Inside the base of a benchtop homogenizer, this part holds the lower end of the 6 mm motor cable, so that a pull from the moving head never reaches the terminals. It hangs from the underside of a flat steel deck that gets splashed and may not be pierced, and holds a bought strain relief, made for an 11.1 mm hole with flats 10 mm apart and with a 1.7 mm groove, with its axis level and 17 mm below the deck. A circuit board lies 40 mm below the deck and a stiffening plate starts 20 mm to one side of the cable's axis; the worst pull is 14 N along the cable, when the head is lifted off its column and hangs on it, and 3,000 pieces are needed a year.

The deck may not be pierced, so the anchor is spot welded under it. That calls for weldable steel with a flat foot: an angle of DC01, laser-cut and bent once, which needs no tool of its own at 3,000 a year.

The sheet is 1.52 mm thick and fits the strain relief's 1.7 mm groove. The foot is 20 × 36 mm, and about 17 mm of its width stays flat beside the bend for the welding electrodes. With 36 mm of length, the angle ends 2 mm short of the stiffening plate.

The upright is 28 mm high, which leaves 12 mm to the circuit board. Its hole begins 9 mm beyond the bend, so bending doesn't distort it, and has 6 mm of metal at the free edge. The flats keep the relief from turning. The hole is masked for the powder coat, which would narrow it.

The pull bends the upright near the foot with 14 × 16 / (36 × 1.52² / 6) = 16 MPa, little for this steel.

The model, in OpenSCAD:

```openscad
// Cable anchor, drawn upside down: the foot's face at z = 0 is welded to the deck's underside, and z counts downward from there.

$fn = 96;

SHEET = 1.52;
BEND_R = 1.5;
RAIL_W = 20;
ANCHOR_L = 36;
ANCHOR_H = 28;
ANCHOR_HOLE_Z = 17;
RELIEF_HOLE = 11.1;
RELIEF_FLATS = 10;

eps = 0.01;

function arc(centre, r, from, to, steps = 24) =
    [for (i = [0:steps])
        let (a = from + (to - from) * i / steps)
        centre + r * [cos(a), sin(a)]];

module bent_angle(height, length) {
    outer_r = BEND_R + SHEET;
    bend = [outer_r, outer_r];

    rotate([90, 0, 0])
        linear_extrude(height = length, center = true)
            polygon(concat(
                arc(bend, outer_r, 180, 270),
                [[RAIL_W, 0], [RAIL_W, SHEET]],
                arc(bend, BEND_R, 270, 180),
                [[SHEET, height], [0, height]]
            ));
}

module cable_hole() {
    intersection() {
        circle(d = RELIEF_HOLE);
        square([RELIEF_HOLE, RELIEF_FLATS], center = true);
    }
}

difference() {
    bent_angle(ANCHOR_H, ANCHOR_L);
    translate([-eps, 0, ANCHOR_HOLE_Z])
        rotate([90, 0, 90])
            linear_extrude(height = SHEET + 2 * eps)
                cable_hole();
}
```
